Two of these hang under the regulators of a laboratory pump. One catches water drawn in by suction, the other houses a filter under pressure; users look into them and empty them by hand. Heights count from the rim.
- Socket above: M40 × 1.5 internal thread, from 1.75 to 7.55 mm below the rim when tight.
- Flat rubber gasket on the rim, 33 mm inside, 40.3 mm outside.
- The inner parts stand on the floor, 62.5 mm below the rim, on a foot 27 mm across that widens to 30 mm within 1.6 mm.
- A ledge lies 92 mm below the rim; the jar must drop 22 mm to come away.
- Pressure: 7.5 bar in one, near-vacuum in the other.
- Watery liquid only, no solvents.
- 20,000 a year.

Users must see the water level, and the jar may be knocked while holding 7.5 bar, so I choose clear polycarbonate over glass. Solvents would crack it, but they are excluded.

The wall is 3 mm, and 2.5 mm at the thread's relief, where 0.75 × 33 / (2 × 2.5) gives 5 MPa round the jar. The floor is worse off. At 3.5 mm thick, with its edge held by the wall, it sees about 0.75 × 0.75 × (15.6 / 3.5)² = 11 MPa, so it is the thicker of the two. Its inner corner has a 2 mm radius, which still lets the 30 mm foot down.

The jar is moulded with a plain neck and the M40 × 1.5 thread is cut on a lathe. That spares a threaded mould but adds an operation. The thread is 6.5 mm long, about 4.7 mm of it engaged, with a 2.5 mm relief below and a chamfered rim. Outside, the jar tapers from 39 to 37.2 mm to leave the mould. It is 66 mm long, so it can drop 22 mm above the ledge.

CAD program (OpenSCAD, mm):

```openscad
// Jar.

$fn = 96;

STOCK = 0.4;
JAR_THREAD = [40, 1.5];
THREAD_RELIEF = 2.5;
JAR_L = 66;
JAR_R = 19.5;
JAR_END_R = 18.6;
JAR_WALL = 3;
JAR_FLOOR = 3.5;
JAR_NECK = 6.5;

JAR_RELIEF_R = JAR_THREAD[0] / 2 - 1.05;

r = JAR_THREAD[0] / 2;

// A round body from corners [radius, height] about the Z axis.
module spun(corners) {
    rotate_extrude() polygon(corners);
}

// Arc of radius f between a flat bottom and the wall that leans from foot to top.
function foot_fillet(foot, top, f) =
    let (
        lean = atan2(top[0] - foot[0], top[1] - foot[1]),
        centre = [foot[0] - f * (1 - sin(lean)) / cos(lean), foot[1] + f],
        steps = $fn / 4
    )
    [for (i = [0 : steps])
        let (a = -90 + (90 - lean) * i / steps)
        centre + f * [cos(a), sin(a)]];

module jar() {
    spun(concat(
        [[0, -JAR_L]],
        foot_fillet([JAR_END_R, -JAR_L], [JAR_R, -JAR_NECK - THREAD_RELIEF], 4),
        [
            [JAR_R, -JAR_NECK - THREAD_RELIEF],
            [JAR_RELIEF_R, -JAR_NECK - THREAD_RELIEF],
            [JAR_RELIEF_R, -JAR_NECK],
            [r, -JAR_NECK],
            [r, -0.8],
            [r - 0.8, 0],
            [0, 0]
        ]
    ));
}

module cavity() {
    spun(concat(
        [[0, JAR_FLOOR - JAR_L]],
        foot_fillet([JAR_END_R - JAR_WALL, JAR_FLOOR - JAR_L], [JAR_R - JAR_WALL + 0.1, STOCK], 2),
        [
            [JAR_R - JAR_WALL + 0.1, STOCK],
            [0, STOCK]
        ]
    ));
}

difference() {
    jar();
    cavity();
}
```
